Please cap the top of a centrifuge motor where it stands in the chilled bowl. The cap keeps condensate and cleaning liquid off the shaft opening and presses a rubber seal down. It rides on the motor, under a rotor turning at 14,000 rpm.

Datum is the motor's flat end, 100 mm across.
- Motor: three M4 threads, 10 mm deep, on 31 mm radius at 120°. The shaft is 17 mm thick. A sensor 10 mm wide stands 1.8 mm high midway between two of the threads, from 31 out to 37.8 mm radius.
- Seal: its lip lies on the motor's end from 38 to 50 mm radius, 2.4 mm thick, and must be pressed to 2.0 mm. Its sleeve runs down outside the motor, 104 mm across. A clamp on it, 6 to 13 mm below datum, reaches 56 mm radius.
- Rotor: a ring from 28 to 42 mm radius turns 9 mm above datum. Inside it the hub is 17 mm above.
- Bowl floor: 30 mm below.

It is wiped with 70% ethanol at −9 to +40 °C. Volume is 1,500 a year.

Liquid must stay out of the shaft opening and the seal must be squeezed by a set amount. I mould the cap in PP with 30% glass: polypropylene stands ethanol, and the glass stiffens the plate that presses on the rubber.

Three feet, 9 mm across and 2 mm high, stand on the motor around the screws. They set the gap, so tightening the screws cannot crush the lip below 2.0 mm, and the sensor keeps 0.2 mm of air.

The plate is 3 mm thick, which leaves 4 mm to the turning ring. The screw heads stand under that ring, so the screws must be button heads, ISO 7380 M4 x 12, set in thread-locking compound: their heads are 2.2 mm high and leave 1.8 mm. Cap heads, 4 mm high, would touch the ring. Around the shaft a collar rises 7 mm above the plate, so liquid lying there does not run into the opening. At about 25 mm across it stands inside the ring and ends 5 mm below the hub. Its bore is 20 mm across, which leaves 1.5 mm around the shaft. A bore of 40 mm would leave a gap of 11.5 mm, and what drips in there from the hub or a wet cloth would reach the opening. Liquid that runs down the shaft itself can still get in, so the shaft should be wiped with a damp cloth, never a dripping one.

At the rim a skirt comes down to 14 mm below the motor's end. It covers the clamp and clears it by more than 3 mm. Skirt and collar are drafted. A shallow recess lies over the sensor.

The model, in build123d:

```python
"""Motor cover. z = 0 is the plate's underside, 2 mm above the motor's end."""

from math import cos, radians, sin
from build123d import *

TOP = (Align.CENTER, Align.CENTER, Align.MAX)
CUT = Mode.SUBTRACT


def polar(radius, angle):
    return radius * cos(radians(angle)), radius * sin(radians(angle))


WALL = 3
COVER_SCREWS = [polar(31, 90 + 120 * i) for i in range(3)]
COVER_R, COVER_SKIRT, COVER_COLLAR = 63, 16, 10

with BuildPart() as cover:
    with BuildSketch(Plane.XZ) as section:
        # the collar's bore leaves 1.5 around the shaft
        Polygon((10.3, 0), (59, 0), (60, -COVER_SKIRT), (COVER_R, -COVER_SKIRT), (61.8, WALL), (13, WALL), (12.7, COVER_COLLAR), (10, COVER_COLLAR), align=None)
        for corner, radius in (((61.8, WALL), 4), ((59, 0), WALL / 2), ((13, WALL), WALL / 2), ((10.3, 0), 4)):
            fillet(section.vertices().sort_by_distance(corner)[0], radius)
    revolve(axis=Axis.Z)
    with Locations(*COVER_SCREWS):
        Cylinder(4.5, 2, align=TOP)
        Hole(2.25)
    with Locations((0, -39, WALL)):  # thin window over the rotor sensor
        Box(13, 26, 0.8, align=TOP, mode=CUT)

result = cover.part
```
